Design the lid for the turning head of a jib crane. It closes the head against dust, because a dry friction brake runs inside, and it carries the mains slip ring.

Datum is the head's top face and axis. The head is 133 mm across with a 70 mm bore, and has four M6 threads, 12 mm deep, on a 112 mm circle at 45° to the arm. Inside, nothing stands higher than 33 mm below the face.

The slip ring weighs 0.43 kg. Its flange is 104 mm across and 5 mm thick, and is held by four M5 × 16 screws on a 90 mm circle, in line with the arm and square to it. Its 18 mm stem passes down through the lid on the axis and may wander 1 mm sideways. It must sit central to the head.

The crane works indoors in damp air. We build 100 a year.

The load is trivial; the lid has to centre the slip ring and seal the head. I turn it from a sawn disc of 6061, which needs no paint in damp air, and drill it in a jig.

A spigot 69.9 mm across and 4 mm deep centres it in the 70 mm bore. The flange matches the head at 133 mm. It is 12 mm thick because the slip ring's screws reach 16 − 5 = 11 mm into it; in a lid under 11 mm they would touch the head and lift the flange.

The M6 screws on the 112 mm circle lie partly under the slip ring's 104 mm flange, so their heads are countersunk flush. The 24 mm centre hole leaves 3 mm round the stem, and still 2 mm when the stem wanders. The top rim has a 2 mm chamfer.

The model, in OpenSCAD:

```openscad
// Head cap.

$fn = 192;

CHAMFER = 0.5;
HUB_D = 133;
HUB_R = HUB_D / 2;
CAP_T = 12;
CAP_CIRCLE = 56;
CAP_HOLE = 24;
SLIP_CIRCLE = 41;
PAD_ROOM = 70;

TOP_CHAMFER = 2;
SCREW_D = 6.6;
SCREW_HEAD_D = 13.5;
SLIP_D = 5;
eps = 0.01;

spigot = PAD_ROOM / 2 - 0.05;

module on_circle(radius, count, start = 0) {
    for (k = [0 : count - 1])
        rotate([0, 0, start + 360 * k / count])
            translate([radius, 0, 0])
                children();
}

// A through hole with a 90 degree countersink, down from z = 0.
module countersunk_hole(d, head_d, deep) {
    rotate_extrude()
        polygon([
            [0, -deep - eps],
            [d / 2, -deep - eps],
            [d / 2, -(head_d - d) / 2],
            [head_d / 2 + eps, eps],
            [0, eps]
        ]);
}

module body() {
    rotate_extrude()
        polygon([
            [CAP_HOLE / 2, -4],
            [spigot - CHAMFER, -4],
            [spigot, -4 + CHAMFER],
            [spigot, 0],
            [HUB_R - CHAMFER, 0],
            [HUB_R, CHAMFER],
            [HUB_R, CAP_T - TOP_CHAMFER],
            [HUB_R - TOP_CHAMFER, CAP_T],
            [CAP_HOLE / 2, CAP_T]
        ]);
}

difference() {
    body();

    translate([0, 0, CAP_T])
        on_circle(CAP_CIRCLE, 4, 45)
            countersunk_hole(SCREW_D, SCREW_HEAD_D, CAP_T);

    translate([0, 0, -eps])
        on_circle(SLIP_CIRCLE + 4, 4)
            cylinder(d = SLIP_D, h = CAP_T + 2 * eps);
}
```
